Joins a drone's left tail boom to the lower end of its sloping tail panel. 120 a year.

Datum: boom axis at the boom's rear end; distances run aft.

- Boom: carbon tube 18 × 16 mm, coming from the front.
- Panel: rises inboard at 35.5° and is swept 6.2°. Its hinge line meets the boom axis 73 mm aft.
- Panel section: symmetrical, 171 mm chord, 10% thick; hinge 40 mm ahead of the trailing edge.
- Skins: 0.48 mm, ending 26 mm short of the boom axis at the hinge line and about 40 mm at the nose.
- Spar: 8 mm tube, 93 mm ahead of the hinge. Hinge rod: 3 mm.
- Flap: swings on the hinge rod, 25° either way, and ends 1.5 mm short of the skins' end.
- A servo lead, about 2 mm thick, runs from the boom into the panel.
- Load: about 40 N of air load on the panel, either way.
- Sun, dust, 40 °C.

Two tubes and a thin shell meet here at a compound angle, and a lead must get through. Sintered PA12 forms the hollow, twisted shape in one piece without a tool.

- A sleeve, 20.6 mm outside, grips the last 80 mm of the boom. That gives about 4,500 mm² of glue, so even a thin wall of 1.2 mm passes the load on gently. Its rear end is a dome.
- The body lofts from the panel's section to the boom, and its nose flares forward by up to 14 mm to spread the joint along the sleeve.
- A plug enters the skins by 12 mm and bonds to both.
- The spar sits in a 14.4 mm boss, whose socket runs 12 mm past the skins' end, so the bending goes into the body and not into the skins. The hinge rod has a 10 mm socket.
- Body walls are about 1.85 mm, the plug's 1.2 mm; the hollow opens into the sleeve's bore and lets the lead through.

The part in build123d (millimetres):

```python
"""Left tail root, in the drone's axes: x forward, y to the left, z up. The boom's rear end, the brief's datum, lies at (-1038, 465, 211)."""

import math
from build123d import *

LEFT = 1
BOND = 0.1  # glue line
PRINT_WALL = 1.2
CHORD = 230
EDGE = 0.64  # half the trailing edge
SKIN = 0.48
SKIN_SEAT = SKIN + 0.17  # the plug lies so far under the skins' outer face
LEAD_X = -126
FLAP_CHORD = 40
WEB_X = 6.2
HINGE_D = 3
HINGE_X = FLAP_CHORD - CHORD
SERVO_AT = (52, -2.8)
SERVO_LEAD_X = LEAD_X - HINGE_X - SERVO_AT[0]
BOOM_Y, BOOM_Z = 465, 211
TAIL_BOOM_D, TAIL_BOOM_BORE, TAIL_BOOM_END = 18, 16, -1038
TAIL_CHORD, TAIL_FOIL = 171, (0.10, 0)
TAIL_NOSE = TAIL_CHORD - FLAP_CHORD
TAIL_SLOPE, TAIL_SWEEP = 35.5, 6.2
RIDGE_X = -1173  # where the two hinge lines meet
RIDGE_Z = BOOM_Z + BOOM_Y * math.tan(math.radians(TAIL_SLOPE))
TAIL_TO = 548
TAIL_SPAR_X, TAIL_SPAR_D, TAIL_SPAR_BOSS, TAIL_PLUG = 93, 8, 14.4, 12
TAIL_LEAD_X = SERVO_AT[0] + SERVO_LEAD_X
ROOT_FLARE, SLEEVE_D, SLEEVE_FRONT, SLEEVE_REAR = 14, 20.6, -958, -1155
TAIL = Pos(RIDGE_X, 0, RIDGE_Z) * Rot(-TAIL_SLOPE, 0, 0) * Rot(0, 0, -TAIL_SWEEP)  # y along the hinge line, from ridge to boom
BOOM = Pos(0, BOOM_Y, BOOM_Z)
ALONG_X = Rot(0, 90, 0)
ALONG_Y = Rot(-90, 0, 0)


def handed(shape, side):
    return shape if side == LEFT else shape.mirror(Plane.XZ)


def spot(place, x=0, y=0, z=0):
    return (place * Pos(x, y, z)).position


def block(x0, x1, y0, y1, z0, z1, at=Location()):
    return Solid.make_box(x1 - x0, y1 - y0, z1 - z0, Plane(at * Pos(x0, y0, z0)))


def rod(at, d, z0, z1):
    """A cylinder along the z axis of a place."""
    return Solid.make_cylinder(d / 2, z1 - z0, Plane(at * Pos(0, 0, z0)))


def taper(at, d0, d1, z0, z1):
    return Solid.make_cone(d0 / 2, d1 / 2, z1 - z0, Plane(at * Pos(0, 0, z0)))


def cut(*tools):
    for tool in tools:
        add(tool, mode=Mode.SUBTRACT)


def fuse(*solids):
    for solid in solids:
        add(solid)


def spread(a, b, count):
    return [a + (b - a) * k / (count - 1) for k in range(count)]


def curve(points):
    return Edge.make_spline(points, parameters=list(range(len(points))))


def between(a, b):
    """The closed outline of two curves that run side by side."""
    ends = [Edge.make_line(p, q) for p, q in ((a[-1], b[-1]), (b[0], a[0])) if (p - q).length > 1e-6]
    return Wire([curve(a), *ends[:1], curve(b[::-1]), *ends[1:]])


def foil(chord, shape, face, inset=0.0, start=0.0, end=1.0, nose=0.0, y=0.0, count=15):
    """Points of the upper (face 1) or lower (-1) side of a four-digit section, between two fractions of the chord."""
    thick, camber = shape

    def at(t):
        f = t * t
        half = 5 * thick * chord * (0.2969 * t - 0.126 * f - 0.3516 * f**2 + 0.2843 * f**3 - 0.1036 * f**4) + EDGE * t
        return Vector(nose - f * chord, y, camber * chord * (1 - ((f - 0.4) / (0.4 if f < 0.4 else 0.6)) ** 2) + face * half)

    points = []
    for t in spread(math.sqrt(start), math.sqrt(end), count):
        way = (at(t + 1e-4) - at(t - 1e-4)).normalized()
        points.append(at(t) - Vector(way.Z, 0, -way.X) * (face * inset))
    return points


def tail_side(face, y, inset=0.0, start=0.0, rear=-FLAP_CHORD, count=15):
    return foil(TAIL_CHORD, TAIL_FOIL, face, inset, start, (TAIL_NOSE - rear) / TAIL_CHORD, TAIL_NOSE, y, count)


def prism(side_of, y0, y1, **how):
    """A length of wing or tail of one section."""
    return Solid.extrude(Face(between(side_of(1, y0, **how), side_of(-1, y0, **how))), (0, y1 - y0, 0))


def span_hole(x, z, d, y0=-60, y1=60):
    return rod(Pos(x, 0, z) * ALONG_Y, d, y0, y1)


TAIL_SLANT = Pos(RIDGE_X, 0, RIDGE_Z) * Rot(-TAIL_SLOPE, 0, 0)  # the panel's plane, without its sweep
SLANT_LENGTH = BOOM_Y / math.cos(math.radians(TAIL_SLOPE))


def tail_section(place, inset=0.0, stretch=0.0, **how):
    """The tail's section at a place; stretch draws its nose forward."""
    drawn = lambda p: spot(place, p.X + stretch * (p.X + FLAP_CHORD) / TAIL_CHORD, 0, p.Z)
    return between(*([drawn(p) for p in tail_side(face, 0, inset, **how)] for face in (1, -1)))


def tail_fitting(places, y, way, keep=()):
    """Hollow end of a tail panel, lofted through (place, stretch), with the plug at y that enters the skins toward way. The solids of keep stand in its hollow."""
    plug = sorted((y, y + way * (TAIL_PLUG + BOND)))
    hollow = dict(inset=SKIN_SEAT + PRINT_WALL, start=0.05, rear=16)
    with BuildPart() as fitting:
        add(Solid.make_loft([tail_section(at, stretch=s) for at, s in places]))
        add(prism(tail_side, *plug, inset=SKIN_SEAT, rear=WEB_X).moved(TAIL))
        room = Solid.make_loft([tail_section(at, **hollow) for at in (TAIL * Pos(0, y + way * 20), places[0][0], places[1][0])], ruled=True)
        cut(room.cut(*keep) if keep else room)
    return fitting.part


side = LEFT

y, sweep = TAIL_TO + BOND, math.tan(math.radians(TAIL_SWEEP))
station = lambda back, turn: TAIL_SLANT * Pos((SLANT_LENGTH - back) * sweep, SLANT_LENGTH - back) * Rot(0, 0, -turn)
sleeve, dome = BOOM * ALONG_X, SLEEVE_REAR + SLEEVE_D / 2
with BuildPart() as root:
    add(tail_fitting([(TAIL * Pos(0, y), 0), (station(13, TAIL_SWEEP / 2), ROOT_FLARE / 3), (station(0, 0), ROOT_FLARE)], y, -1))
    fuse(rod(sleeve, SLEEVE_D, dome, SLEEVE_FRONT), Solid.make_sphere(SLEEVE_D / 2 - 0.01, Plane(sleeve * Pos(0, 0, dome))))
    add(span_hole(TAIL_SPAR_X, 0, TAIL_SPAR_BOSS, y - TAIL_PLUG, y + 20).moved(TAIL))
    cut(rod(sleeve, TAIL_BOOM_D + 2 * BOND, TAIL_BOOM_END, SLEEVE_FRONT), taper(sleeve, TAIL_BOOM_D, TAIL_BOOM_D + 1.4, SLEEVE_FRONT - 0.7, SLEEVE_FRONT), rod(sleeve, TAIL_BOOM_BORE, dome + 22, TAIL_BOOM_END))
    cut(*(span_hole(x, 0, d, y - 20, y + deep).moved(TAIL) for x, d, deep in ((TAIL_SPAR_X, TAIL_SPAR_D + 2 * BOND, 12), (0, HINGE_D + 2 * BOND, 10))))
    cut(block(TAIL_LEAD_X - 22, TAIL_LEAD_X + 2, y, y + 30, -4, 4, TAIL))

result = handed(root.part, side)
```
